This is the front half of the hood over a robot arm's second link. It hides belts, a circuit board and a valve.

Datum: elbow axis, z 0 at the link's seat. The link's outline is a 46 mm radius round the quill's axis at x 275, joined by arcs of 700 mm radius to a 68 mm radius round the elbow. The link is cast with a draft of 1.2°, so its edge at the ledge, z 1, lies 0.87 mm inside that outline. An upright step, 3.6 mm inside that outline, runs from z 1 to 13, with M3 threads at z 7, x 140 and 240 on both flanks. The rear hood ends at x 104.75, where its top is at z 191. Inside, a cable clamp at x 106 to 120 reaches z 176; leads reach up to z 172 as far as x 160, and z 160 as far as x 200. The quill carries a 30 mm collar that dips from above the hood down to z 87. Two M5 air fittings and a 12 mm push button must be reached from above. The arm whips round at up to 107 m/s². We build 30 a year.

A hood with curved flanks, an arched top and holes in its sides would need a costly mould, and 30 a year don't repay one. Printed in PA12 powder it needs no tool. A wall of 2.5 mm keeps it light at the end of a fast arm.

The skirt stands on the link's ledge and surrounds the step with 0.3 mm of play. It stays 0.8 mm inside the link's outline, but the link's edge at the ledge lies 0.87 mm inside it. So the skirt stands 0.07 mm proud of that edge, or nearly 0.4 mm with the play all on one side, and with a plain lower edge this misfit would show. A chamfer of 0.8 mm on the skirt's lower outer edge sets its foot 0.73 mm behind the link's edge, or 0.43 mm with the play against it, and this groove hides the misfit. The rear hood's designer is asked for the same chamfer, so that the groove runs on past the seam. Four M3 screws hold it from the sides.

The top continues the rear hood at z 191, with a 0.5 mm seam, and falls to about 161 at the quill. This clears the leads. A 35 mm hole lets the 30 mm collar dip through with 2.5 mm all round.

Fittings and button need a flat seat, which an arched top doesn't offer. A level pad of 58 x 40 mm, 3 mm thick, carries them just behind the quill. The upper edges are rounded.

The part in CadQuery (millimetres):

```python
"""Quill cover."""

import math
import cadquery as cq

BOTH = (-1, 1)
CLEAR = {3: 3.4, 4: 4.5, 5: 5.5, 6: 6.6, 8: 9, 10: 11, 16: 17.5}  # ISO 273 medium
LINK_2 = 275
ELBOW_R, TIP_R, FLANK_R = 68, 46, 700
STEP_Z = 1
LINK_2_TOP = 13
COVER_WALL = 2.5
COVER_INSET = 0.8
COVER_LEAN = 2.5
COVER_EDGE = 20
COVER_CHAMFER = 0.8  # its groove over the link's ledge hides a misfit
COVER_SEAM = 105
CROWN = [(-75, 184), (50, 193), (330, 143)]
COVER_BOLTS_X, COVER_BOLT_Z = ((20, 85), (140, 240)), 7
PAD_X, PAD_HALF, PAD_Z, PAD_T, FITTINGS, RELEASE_X = (180, 238), 20, 183, 3, [(226, s * 9) for s in BOTH], 198


def plate(xs, half, r, zs):
    """A plate with round corners, centred on the x axis, between limits in x and z."""
    return (
        cq.Workplane("XY", origin=(sum(xs) / 2, 0, zs[0]))
        .rect(xs[1] - xs[0], 2 * half)
        .extrude(zs[1] - zs[0])
        .edges("|Z")
        .fillet(r)
    )


FLANK_X = ((FLANK_R - ELBOW_R) ** 2 - (FLANK_R - TIP_R) ** 2 + LINK_2 ** 2) / (2 * LINK_2)
FLANK_Y = math.sqrt((FLANK_R - ELBOW_R) ** 2 - FLANK_X ** 2)


def second_link_plan(z, inset=0):
    """The outline of the second link, drawn at height z."""
    hub = cq.Vector(FLANK_X, -FLANK_Y)
    rear, front = (hub + (cq.Vector(x, 0) - hub).normalized() * (FLANK_R - inset) for x in (0, LINK_2))
    widest = FLANK_R - FLANK_Y - inset
    return (
        cq.Workplane("XY", origin=(0, 0, z))
        .moveTo(rear.x, -rear.y)
        .threePointArc((FLANK_X, -widest), (front.x, -front.y))
        .threePointArc((LINK_2 + TIP_R - inset, 0), (front.x, front.y))
        .threePointArc((FLANK_X, widest), (rear.x, rear.y))
        .threePointArc((inset - ELBOW_R, 0), (rear.x, -rear.y))
        .close()
    )


def flank_spot(x, side, inset):
    """A place on the flank at the height of the cover's screws, and the way out of it."""
    out = cq.Vector(x - FLANK_X, side * math.sqrt(FLANK_R ** 2 - (x - FLANK_X) ** 2)).normalized()
    return cq.Vector(FLANK_X, -side * FLANK_Y, COVER_BOLT_Z) + out * (FLANK_R - inset), out


def cover_body(wall):
    """The hood over the second link, or with wall the room in it: upright skirt, leaning sides and an arched crown."""
    inset = COVER_INSET + wall
    arch = [(x, z - wall) for x, z in CROWN]
    above = (
        cq.Workplane("XZ")
        .moveTo(*arch[0])
        .threePointArc(arch[1], arch[2])
        .lineTo(arch[2][0], 230)
        .lineTo(arch[0][0], 230)
        .close()
        .extrude(1.5 * ELBOW_R, both=True)
    )
    hood = (
        second_link_plan(LINK_2_TOP, inset)
        .extrude(200, taper=COVER_LEAN)
        .cut(above)
        .faces(">Z")
        .edges()
        .fillet(COVER_EDGE - wall)
    )
    skirt = second_link_plan(STEP_Z, inset).extrude(LINK_2_TOP - STEP_Z)
    return hood.union(skirt)


def whole_cover():
    cover = (
        cover_body(0)
        .faces("<Z")
        .edges()
        .chamfer(COVER_CHAMFER)  # the skirt's lower outer edge
        .union(plate(PAD_X, PAD_HALF, 10, (PAD_Z - 30, PAD_Z)))
        .cut(cover_body(COVER_WALL))
        .cut(
            plate(
                (PAD_X[0] + COVER_WALL, PAD_X[1] - COVER_WALL),
                PAD_HALF - COVER_WALL,
                10 - COVER_WALL,
                (PAD_Z - 30, PAD_Z - PAD_T),
            )
        )
    )
    for x in COVER_BOLTS_X[0] + COVER_BOLTS_X[1]:
        for s in BOTH:
            spot, out = flank_spot(x, s, 0)
            cover = cover.cut(cq.Workplane(cq.Plane(origin=spot, normal=out)).circle(CLEAR[3] / 2).extrude(-6))
    return cover


front = cq.Workplane("YZ", origin=(COVER_SEAM + 0.25, 0, 0)).rect(400, 600).extrude(400)
pad_top = cq.Workplane("XY", origin=(0, 0, PAD_Z))

cover = (
    whole_cover()
    .intersect(front)
    .cut(pad_top.center(LINK_2, 0).circle(35 / 2).extrude(-60))
    .cut(pad_top.pushPoints(FITTINGS).circle(CLEAR[5] / 2).extrude(-PAD_T))
    .cut(pad_top.pushPoints([(RELEASE_X, 0)]).circle(12.5 / 2).extrude(-PAD_T))
)

result = cover
```
